Between the two ball bearings of a rover's roll joint, something must carry the locknut's clamp force from one inner ring to the other. The bearings are 30 x 47 x 9 mm on a 30 mm shaft, with 51 mm between their facing sides; their inner rings measure about 35.4 mm outside. The clamp is up to 5 kN. The outer rings and the 47 mm housing bore stand still while this part turns with the shaft, sealed from grit, at -10 to 40 °C. Production is two a year.

A plain sleeve does it, turned from 6061-T6.

Its length is the gap itself, 51 mm. Both ends are faced in the lathe, because ends out of square would tilt the inner rings when the nut is tightened.

The outside is 34.5 mm, just under the inner rings' 35.4 mm, so the sleeve bears on them alone and can't rub on the seals or outer rings. The bore is 30.1 mm and slides over the shaft without forcing.

That leaves a 2.2 mm wall with 223 mm² of section. At 5 kN it carries 5,000 / 223 = 22 MPa, low for this alloy, so steel would only add mass.

CAD program (OpenSCAD, mm):

```openscad
// Roll spacer.

$fn = 96;

eps = 0.01;

roll_bearing = [30, 47, 9];
roll_bearing_at = [395, 455];

module sleeve(bore, d, length) {
    difference() {
        cylinder(d = d, h = length);
        translate([0, 0, -eps])
            cylinder(d = bore, h = length + 2 * eps);
    }
}

sleeve(roll_bearing[0] + 0.1, 34.5, roll_bearing_at[1] - roll_bearing_at[0] - roll_bearing[2]);
```
